- Closes the open rear end of a main frame rail on a tunnel concrete spraying truck.
- The rail is a rectangular steel tube, 200 wide and 400 high outside, with 10 mm walls and 20 mm outside corner radii. Its end is cut square. A bearer of 200 x 200 tube is welded under the rail and runs on 490 mm behind that end, its top level with the rail's underside.
- It carries no working load. It must keep out wet concrete, wash water and grit for the truck's life, and stand knocks from shovels and boots.
- Nothing else is fixed to it.
- Two rails per truck, 120 caps a year.

The cap only has to seal and take knocks, so it is a flat S355 blank, laser cut, 6 mm thick, and it welds to the rail without a change of steel.

It lies on the rail's end face. At 190 x 390 it stops 5 mm short of the tube's outside all round. That leaves a ledge for a fillet weld that doesn't stand out past the rail. Along the bottom the bearer shuts the ledge in to a slot 5 mm high and 6 mm deep, with no room for a fillet; there the weld fills the slot and takes in the bearer's top. The tube's opening is 180 x 380, so the cap still overlaps the wall by 5 mm on every side and needs no fitting before it is tacked.

The corners have a 15 mm radius: the tube's 20 less the 5 mm step, so the ledge keeps its width round the corners and the weld can run on without a stop. There are no holes, since any opening would let slurry in.

The model, in CadQuery:

```python
"""Rail cap."""

import cadquery as cq

SKIN_T = 6
RAIL_W = 200
RAIL_H = 400

result = (
    cq.Workplane("XY")
    .rect(RAIL_W - 10, RAIL_H - 10)
    .extrude(SKIN_T)
    .edges("|Z")
    .fillet(15)
)
```
